- Purpose: the moving contact in a 1.5 V toy switch. It joins two fixed strips when on, and leaves one of them when off.
- Datum: its own middle in the on position. It slides 3 mm lengthwise.
- Carrier above: a flat seat 2.4 mm long between rails 4.2 mm apart, with a 1.3 mm pip in the middle.
- Strips below: their top is 1.75 mm under the seat. They begin 4.5 mm to either side of the middle and are 5.4 mm wide. Between them lies plastic at the same height.
- Room lengthwise: fixed posts begin 10.4 mm from the middle.
- Contact force: about 0.4 N at each foot, through years of play.
- Current: 0.6 A, 1.3 A if the motor jams. The supply has little voltage to lose.
- 50,000 a year.

It has to be spring and conductor at once, which suits phosphor bronze, blanked and bent from 0.1 mm strip.

The leaf is 4 mm wide, 0.2 less than the space between the rails, and a 1.5 mm hole drops over the pip. From a 2.4 mm flat two legs slope down at 20 degrees. With 4.6 mm of straight leg and 0.6 mm inner bends, the feet reach the strips 1.75 mm below the seat.

The feet touch about 6 mm from the middle. When on, both stand 1.5 mm inside the strips' edges. After 3 mm of travel one stands 1.5 mm out on the plastic, so neither position is marginal. The toes turn up, so that they slide over the edges in both directions.

The shape is drawn as fitted. In the die each leg is bent 10 degrees further, and pressing it back by 0.8 mm gives about 0.4 N. Nearly half of that travel comes from the flat, which bows because the seat bears only on its ends. The stress beside the hole is then about 460 MPa, so the strip must be of spring temper. The resistance of the leaf is a few milliohms.

The model, in CadQuery:

```python
"""Switch bridge. A leaf along x: its flat lies on z = 0, and both legs slope down to a turned-up toe."""

from math import cos, radians, sin
import cadquery as cq

BRIDGE_T, BRIDGE_W, BRIDGE_FLAT, BRIDGE_LEG, BRIDGE_TOE, BRIDGE_R, BRIDGE_ANGLE, BRIDGE_HOLE = 0.1, 4, 2.4, 4.6, 0.4, 0.6, 20, 1.5

outer = BRIDGE_R + BRIDGE_T
run = sin(radians(BRIDGE_ANGLE))
drop = 1 - cos(radians(BRIDGE_ANGLE))

bridge = (
    cq.Workplane("XZ")
    # top side: flat, knee, leg, heel, toe
    .moveTo(0, BRIDGE_T)
    .hLine(BRIDGE_FLAT / 2)
    .tangentArcPoint((outer * run, -outer * drop))
    .polarLine(BRIDGE_LEG, -BRIDGE_ANGLE)
    .tangentArcPoint((2 * BRIDGE_R * run, 0))
    .polarLine(BRIDGE_TOE, BRIDGE_ANGLE)
    # end of the toe, then back along the underside
    .polarLine(BRIDGE_T, BRIDGE_ANGLE - 90)
    .polarLine(BRIDGE_TOE, BRIDGE_ANGLE + 180)
    .tangentArcPoint((-2 * outer * run, 0))
    .polarLine(BRIDGE_LEG, 180 - BRIDGE_ANGLE)
    .tangentArcPoint((-BRIDGE_R * run, BRIDGE_R * drop))
    .lineTo(0, 0)
    .close()
    .extrude(BRIDGE_W / 2, both=True)
    .mirror("YZ", union=True)
    .cut(cq.Workplane("XY").circle(BRIDGE_HOLE / 2).extrude(BRIDGE_T))
)

result = bridge
```
